- The sloping front pad of a wafer load port needs a smooth, wipeable face around its two push buttons.
- Datum: the upper button's axis. The second button is 25 below it, down the slope.
- Each button has a 16 mm barrel and a 19.5 mm collar. The collar bears on this face, and a nut behind the pad clamps it.
- The pad is 3 mm formed ABS. Its flat part reaches 48 towards the port's middle, 58 outwards, 17 up and 64 down from the datum.
- The button's thread is 14 long and must also pass the pad and a 3 mm nut.
- Fingers press here all day, and the face is wiped with isopropanol.
- Yearly need: 600.

Nothing here carries load except the clamped button collars, so a thin film is enough. It is cut from 0.5 mm polycarbonate and stuck to the pad. With the pad and nut it uses less than half of the buttons' 14 mm thread.

The film is 90 × 72, which keeps it on the flat part of the pad. It runs 34.5 inwards, 55.5 outwards, 14 up and 58 down from the upper button, so no edge has to bend over a rounded border and lift. The 3 mm corner radii also leave no sharp point for a cloth to catch.

Two 16.2 mm holes clear the barrels by 0.1 all round. The 19.5 mm collars lap the film by about 1.6 and hide the cut edges.

The part in CadQuery (millimetres):

```python
"""Button film.

The origin is the middle of the glued underside, with x outwards from the port's middle and y up the slope.
The upper button's axis, the brief's datum, is at (-10.5, 22).
"""

import cadquery as cq

FILM_W, FILM_H, FILM_T, FILM_X, FILM_DOWN = 90, 72, 0.5, 134.5, 42
BUTTON_X, BUTTONS_DOWN, BUTTON_D = 124, (20, 45), 16


def make_pad_film():
    return (
        cq.Workplane("XY")
        .box(FILM_W, FILM_H, FILM_T, centered=(True, True, False))
        .edges("|Z")
        .fillet(3)
    )


result = (
    make_pad_film()
    .faces(">Z")
    .workplane(origin=(0, 0, FILM_T))
    .pushPoints([(BUTTON_X - FILM_X, FILM_DOWN - down) for down in BUTTONS_DOWN])
    .hole(BUTTON_D + 0.2)
)
```
